- Needed: 5,000 a year of the rear shield of a servo motor. It carries the sliding bearing, the encoder and two cable outlets.
- Datum: joint face z = 0, rearward positive; x right and y up, seen from the rear.
- Housing: 113.7 square, corners cut away where x and y both pass 36, four flutes 3.35 deep in the sides at y = ±12.5 to ±25.5; bore 100, O-ring 97.5 × 1.5, M4 threads at (±52, 31) and (±31, −52), 3 mm dowel at (14, 52.8).
- Bearing 20 × 47 × 14 at z = −16.4 to −2.4, 184 N radial; a wave spring works in the 2.4 mm behind it. The ring must not creep. The shaft, 20 across, runs on to z = 0.7, and the encoder's hub, 14 across, meets it through the plate.
- Encoder, 50 across, ends at z = 33.5. Its two feet rest at z = 16.5, with M3 screws on a 66 circle at 150° and 330°.
- Sockets reach in from the front: 7 × 18 at radius 35.3, 30°; 6 × 8 at radius 36.5, 90°.
- Live windings surround the bearing hub: they leave 54 mm clear up to z = −12.3, and their board has a 56 mm bore at z = −7.8 to −5.4. The hub gets insulating tape, 0.2 mm thick.
- Outlets: 26 mm square bases at y = 56.85, x = ±19, z = 18.2; M3 screws 19.8 apart, 18 mm pilots.
- An M4 earth screw, a flat removable lid, dust, about 108 °C.

Three jobs meet here, and one A380 die casting does them all without a joint between bearing and encoder. A slide in the die cores the holes in the top pad.

The bearing hub reaches 16.4 mm forward into the motor, so the encoder can sit close behind a 3.5 mm plate. Spigot and 47.02 mm bearing seat are turned in one chucking. An O-ring groove in the seat lets a rubber ring grip the bearing, which otherwise could creep in the hot, loose fit.

Windows in the plate leave 1.3 to 1.5 mm round each socket. Behind it, a well 31.7 mm deep takes the encoder, with two posts for its feet and a taller one for the earth screw.

The lid rests on four stops, 1 mm high and faced bare, which set the squeeze of its gasket. They don't surely earth it, since the lid is painted: each screw needs a toothed washer under its head, which cuts the paint and earths the lid through the screw. The tapped holes are blind, so screws open no path for dust.

The part in CadQuery (millimetres):

```python
"""Rear casting."""

from math import cos, radians, sin, tan
import cadquery as cq

SQUARE = 113.7
HALF = SQUARE / 2
BOLT_CIRCLE = 130
STOCK = 0.5  # on every machined face
DRAFT_OUT, DRAFT_IN, CAST_R = 1.5, 3, 0.5
SPIGOT_PLAY, SPIGOT_L, SPIGOT_BORE = 0.03, 6, 92
GROOVE_DEPTH, GROOVE_W, GROOVE_AT = 1.2, 2.15, 2  # depth from the housing's seat
LEAD_IN = 0.5
M4_CLEAR = 4.5
TAP_DRILL = {3: 2.5, 4: 3.3, 8: 6.8}
DRILL_POINT = 140
TIE_FAR, TIE_NEAR = 52, 31
TIE_THREAD = 10.5
TIE_DRILL = 13.5
DOWEL_SIDE = 14
DOWEL_UP = 52.8
M3_THREAD = 7.5
M3_DRILL = 9
DOWEL_SLIP = 3.2
DOWEL_DEPTH = 4
FLANGE_T = 12.2
HOUSING_L = 202.6
FLAT, CHANNEL_R, TOP_R, EDGE_R = 36, 10, 2.5, 0.6
FLUTE = [(HALF, 12.5), (53.5, 20.5), (53.5, 22), (HALF, 25.5)]
HOUSING_BORE = 100
REAR_X = FLANGE_T + HOUSING_L
PLATE_T, REAR_L = 3.5, 35.2
PAD_STOCK = 1.3  # at the parting
REAR_FRONT = [(35.8, HALF + PAD_STOCK - 0.1, 1), (35.8, 41.2, 1), (49.3, 26.3, 2), (56.7, 24.8, 1), (56.7, -35.8, 1), (41.2, -35.8, 1), (26.3, -49.3, 2), (24.8, -56.7, 1)]
REAR_BACK = [(35, HALF + 0.3, 1), (35, 40.8, 1), (48.3, 25.4, 2), (53.3, 21.5, 1), (53.3, -34.3, 1), (40.5, -34.8, 1), (25.4, -48.3, 2), (23.5, -55.3, 1)]
CREASES, CREASE_W, CREASE_DEPTH, CREASE_L = (14.5, -19.5), 4, 0.8, 30
WELL = [(6.3, 52.5, 2), (7.8, 48.9, 1), (10.4, 48.9, 1), (12, 51, 2),  # a rib keeps the inner connector screws' holes blind
        (25, 51, 2), (25, 41.5, 3), (30.5, 40.5, 1.5), (49.3, 19.8, 3), (49.3, -23, 2), (41.5, -23, 3), (41.5, -29, 1.5), (21, -50.5, 3)]
WELL_DRAFT = 1.7
LOBE_CORES, LOBE_CORE_D, LOBE_CORE_TOP = [(30.8, 45), (47.3, -28.5)], 3.5, 24  # they lie outside the seals, and keep a wall to the well and to every hole
SCREW_CORE_D, SCREW_CORE_DEPTH = 2.2, 4  # a cored lead for the drill at each lid and connector screw
REAR_HUB_D, HUB_DRAFT, SHAFT_WAY_D = 53, 2, 24
WINDOW_PLAY, WINDOW_R = 1.5, 2  # round the stator's two sockets
POST_D, ENCODER_POST_H, EARTH_POST_H, EARTH_AT = 8, 16.5, 22, (38.5, -10)
SPOT_FACE_D = 10
LEAD_HOLE_D, LEAD_HOLE_DEPTH, PAD_THREAD, PAD_DRILL = 18, 9, 5.8, 6.6
LID_STOP_D, LID_STOP_H = 5.5, 1  # the screws draw the lid onto four spot-faced stops, which squeeze the foam by a third
LID_SCREWS = [(29.5, 46.7), (47.3, -28.5)]
REAR_BEARING, REAR_BEARING_X = (20, 47, 14, 28.6), 198.4  # 6204-2RS, sliding
SEAT_PLAY = 0.02
TEETH = 12
PHASE_SOCKET, SWITCH_SOCKET = (1, 35.3, 7, 18), (3, 36.5, 6, 8)
TETHER_CIRCLE = 66
TETHER_ANGLE = 150
CONNECTOR_X, CONNECTOR_Y = 233, 19
BASE_HOLES = 19.8
CREEP_RING_X = REAR_BEARING_X + REAR_BEARING[2] / 2
TOOTH_ANGLE = 360 / TEETH


def polar(r, angle):
    return r * cos(radians(angle)), r * sin(radians(angle))


def both_sides(half):
    return [*((-x, *rest) for x, *rest in half), *reversed(half)]


def lean(height, angle):
    return height * tan(radians(angle))


REAR_TIES = both_sides([(TIE_FAR, TIE_NEAR), (TIE_NEAR, -TIE_FAR)])
REAR_DOWEL = (DOWEL_SIDE, DOWEL_UP)
TETHER_SCREWS = [polar(TETHER_CIRCLE / 2, TETHER_ANGLE + 180 * k) for k in range(2)]
BASE_SCREWS = [(i * BASE_HOLES / 2, j * BASE_HOLES / 2) for i in (-1, 1) for j in (-1, 1)]
LEAD_HOLES = [(side * CONNECTOR_Y, CONNECTOR_X - REAR_X) for side in (-1, 1)]
PAD_SCREWS = [(x + i, z + j) for x, z in LEAD_HOLES for i, j in BASE_SCREWS]


def rounded(corners, z):
    """A closed outline at height z through corners (x, y, radius)."""
    outline = cq.Workplane("XY", origin=(0, 0, z))
    for k, (x, y, r) in enumerate(corners):
        here = cq.Vector(x, y, 0)
        before, after = corners[k - 1], corners[(k + 1) % len(corners)]
        back = (cq.Vector(before[0], before[1], 0) - here).normalized()
        ahead = (cq.Vector(after[0], after[1], 0) - here).normalized()
        half = back.getAngle(ahead) / 2
        start = here + back * (r / tan(half))
        middle = here + (back + ahead).normalized() * (r / sin(half) - r)
        end = here + ahead * (r / tan(half))
        outline = outline.lineTo(start.x, start.y) if k else outline.moveTo(start.x, start.y)
        outline = outline.threePointArc((middle.x, middle.y), (end.x, end.y))
    return outline.close()


def lofted(low, high):
    return cq.Solid.makeLoft([low.val(), high.val()], True)


def slanted(points, z, run):
    """A prism that runs along a vector from the polygon (x, y) at height z."""
    outline = cq.Wire.makePolygon([cq.Vector(x, y, z) for x, y in points], close=True)
    return cq.Solid.extrudeLinear(cq.Face.makeFromWires(outline), run)


def section(points):
    """Half a section through the z axis, from points (r, z), to be revolved."""
    return cq.Workplane("XZ").polyline(points).close()


def tapped(d, thread, drill):
    """A tapped blind hole that runs down from z = 0."""
    r = TAP_DRILL[d] / 2
    return section([(0, 0), (d / 2, 0), (d / 2, -thread), (r, -thread), (r, -drill), (0, -drill - lean(r, 90 - DRILL_POINT / 2))]).revolve()


def blind(d, depth):
    """A blind hole that runs down from z = 0."""
    return section([(0, 0), (d / 2, 0), (d / 2, -depth), (0, -depth - lean(d / 2, 90 - DRILL_POINT / 2))]).revolve()


def post(d, foot, top, draft=DRAFT_IN):
    """A drafted boss from height foot to height top, where it is d across."""
    return section([(0, foot), (d / 2 + lean(abs(top - foot), draft), foot), (d / 2, top), (0, top)]).revolve()


def placed(tool, places):
    """A copy of the tool at each point or location."""
    return cq.Workplane("XY").pushPoints(places).eachpoint(lambda loc: tool.val().moved(loc))


def on_pad(points):
    """Locations on the connector pad, from points (x, z), that face outward."""
    return [cq.Location(cq.Vector(x, HALF, z), cq.Vector(1, 0, 0), -90) for x, z in points]


def spigot_profile(seat, face, way):
    """The turned spigot with its O-ring groove, as points (r, z) from the joint face outward."""
    r, root = (seat - SPIGOT_PLAY) / 2, seat / 2 - GROOVE_DEPTH
    points = [(r, 0), (r, GROOVE_AT), (root, GROOVE_AT), (root, GROOVE_AT + GROOVE_W), (r, GROOVE_AT + GROOVE_W), (r, SPIGOT_L - LEAD_IN), (r - LEAD_IN, SPIGOT_L)]
    return [(r, face + way * z) for r, z in points]


def cast_spigot(seat, face, way):
    """The spigot as cast, standing on the plane z = face."""
    long = SPIGOT_L + STOCK
    r, bore = seat / 2 + STOCK, SPIGOT_BORE / 2
    return section([(bore - lean(long, DRAFT_IN), face), (r + lean(long, DRAFT_IN), face), (r, face + way * long), (bore, face + way * long)]).revolve()


def housing_outline(top=HALF):
    side = [(FLAT, FLAT, CHANNEL_R), (HALF, FLAT, EDGE_R)]
    return both_sides([(FLAT, top, TOP_R), *side, *((x, -y, r) for x, y, r in reversed(side)), (FLAT, -HALF, TOP_R)])


def rear_casting():
    back, tip = REAR_L, REAR_BEARING_X - REAR_X - STOCK
    bore = REAR_BEARING[1] / 2 - STOCK
    plate = housing_outline(top=HALF + PAD_STOCK)
    shrunk = 1 - lean(PLATE_T + STOCK, DRAFT_OUT) / FLAT
    casting = cq.Workplane(obj=lofted(rounded([(x * shrunk, y * shrunk, r) for x, y, r in plate], -STOCK), rounded(plate, PLATE_T)))
    casting = casting.union(lofted(rounded(both_sides(REAR_FRONT), PLATE_T), rounded(both_sides(REAR_BACK), back)))
    for side in (1, -1):
        # the housing's flutes run out across the plate
        deep = HALF - FLUTE[1][0]
        ramp = cq.Vector(side * deep, 0, PLATE_T + STOCK - 0.1)
        for up in (1, -1):
            casting = casting.cut(slanted([(side * x, up * y) for x, y in FLUTE], -STOCK, ramp))
        # two creases fade along each side
        wall = REAR_FRONT[3][0]
        fade = cq.Vector(side * (CREASE_DEPTH - (wall - REAR_BACK[3][0]) * CREASE_L / (back - PLATE_T)), 0, CREASE_L)
        for y in CREASES:
            vee = [(wall - CREASE_DEPTH, y), (wall + CREASE_DEPTH, y + CREASE_W), (wall + CREASE_DEPTH, y - CREASE_W)]
            casting = casting.cut(slanted([(side * u, v) for u, v in vee], PLATE_T, fade.normalized() * (fade.Length + 2)))
    # encoder well with its bosses
    depth = back - PLATE_T
    mouth = rounded(both_sides(WELL), back).val()
    floor = mouth.offset2D(-lean(depth, WELL_DRAFT), "intersection")[0].translate(cq.Vector(0, 0, -depth))
    casting = casting.cut(cq.Solid.makeLoft([mouth, floor], True))
    casting = casting.cut(placed(post(LOBE_CORE_D, -STOCK, LOBE_CORE_TOP), both_sides(LOBE_CORES)))
    stop_top = back + LID_STOP_H + STOCK
    casting = casting.union(placed(post(LID_STOP_D, back, stop_top), both_sides(LID_SCREWS)))
    casting = casting.cut(placed(post(SCREW_CORE_D, stop_top, back - SCREW_CORE_DEPTH, DRAFT_OUT), both_sides(LID_SCREWS)))
    # the slide's pins, which core the ways for the leads and the connector screws' holes
    casting = casting.cut(placed(post(LEAD_HOLE_D - 4 * STOCK, PAD_STOCK, STOCK - LEAD_HOLE_DEPTH), on_pad(LEAD_HOLES)))
    casting = casting.cut(placed(post(SCREW_CORE_D, PAD_STOCK, -SCREW_CORE_DEPTH, DRAFT_OUT), on_pad(PAD_SCREWS)))
    casting = casting.union(placed(post(POST_D, PLATE_T, ENCODER_POST_H + STOCK, DRAFT_OUT), TETHER_SCREWS))
    casting = casting.union(placed(post(POST_D, PLATE_T, EARTH_POST_H + STOCK, DRAFT_OUT), [EARTH_AT]))
    # spigot, bearing hub and the windows for the sockets
    casting = casting.union(cast_spigot(HOUSING_BORE, 0, -1))
    casting = casting.union(post(REAR_HUB_D, 0, tip, HUB_DRAFT))
    for z in (-STOCK, PLATE_T):
        spot = cq.Vertex.makeVertex(0, -(REAR_HUB_D + SPIGOT_BORE) / 4, z)
        casting = casting.faces().filter(lambda f: f.distance(spot) < 1e-3).edges().fillet(CAST_R)
    casting = casting.cut(section([(0, tip), (bore + 0.3, tip), (bore - 0.4, -STOCK), (SHAFT_WAY_D / 2 + 0.4, -STOCK), (SHAFT_WAY_D / 2, PLATE_T), (0, PLATE_T)]).revolve())
    for tooth, r, deep, wide in (PHASE_SOCKET, SWITCH_SOCKET):
        x, y = deep / 2 + WINDOW_PLAY, wide / 2 + WINDOW_PLAY
        window = rounded(both_sides([(x, y, WINDOW_R), (x, -y, WINDOW_R)]), -STOCK).extrude(PLATE_T + STOCK, taper=DRAFT_IN)
        casting = casting.cut(window.translate((r, 0, 0)).rotate((0, 0, 0), (0, 0, 1), tooth * TOOTH_ANGLE))
    return casting


far, seat, tip = BOLT_CIRCLE, (REAR_BEARING[1] + SEAT_PLAY) / 2, REAR_BEARING_X - REAR_X
step = SPIGOT_BORE / 2 - 2
rear = rear_casting()
# joint face, spigot and bearing seat
rear = rear.cut(section([(far, 0), *spigot_profile(HOUSING_BORE, 0, -1), (step, -SPIGOT_L), (step, tip), (seat + LEAD_IN, tip), (seat, tip + LEAD_IN), (seat, 0), (0, 0), (0, tip - 2), (far, tip - 2)]).revolve())
groove = CREEP_RING_X - REAR_X
rear = rear.cut(cq.Workplane("XY", origin=(0, 0, groove - GROOVE_W / 2)).circle(seat + GROOVE_DEPTH).extrude(GROOVE_W))
# the tops of the bosses and stops, and the connector pad
posts, stops = [(x, y, ENCODER_POST_H) for x, y in TETHER_SCREWS], [(x, y, REAR_L + LID_STOP_H) for x, y in both_sides(LID_SCREWS)]
earth = (*EARTH_AT, EARTH_POST_H)
rear = rear.cut(placed(cq.Workplane("XY").circle(SPOT_FACE_D / 2).extrude(2), [*posts, *stops, earth]))
rear = rear.cut(cq.Workplane("XY").box(far, 4, far, centered=(True, False, True)).translate((0, HALF, 0)))
rear = rear.cut(cq.Workplane("XY").pushPoints(REAR_TIES).circle(M4_CLEAR / 2).extrude(PLATE_T))
rear = rear.cut(blind(DOWEL_SLIP, DOWEL_DEPTH).rotate((0, 0, 0), (1, 0, 0), 180).translate((*REAR_DOWEL, 0)))
rear = rear.cut(placed(tapped(3, M3_THREAD, M3_DRILL), posts + stops))
rear = rear.cut(placed(tapped(4, TIE_THREAD, TIE_DRILL), [earth]))
rear = rear.cut(placed(cq.Workplane("XY").circle(LEAD_HOLE_D / 2).extrude(-LEAD_HOLE_DEPTH), on_pad(LEAD_HOLES)))
rear = rear.cut(placed(tapped(3, PAD_THREAD, PAD_DRILL), on_pad(PAD_SCREWS)))

result = rear
```
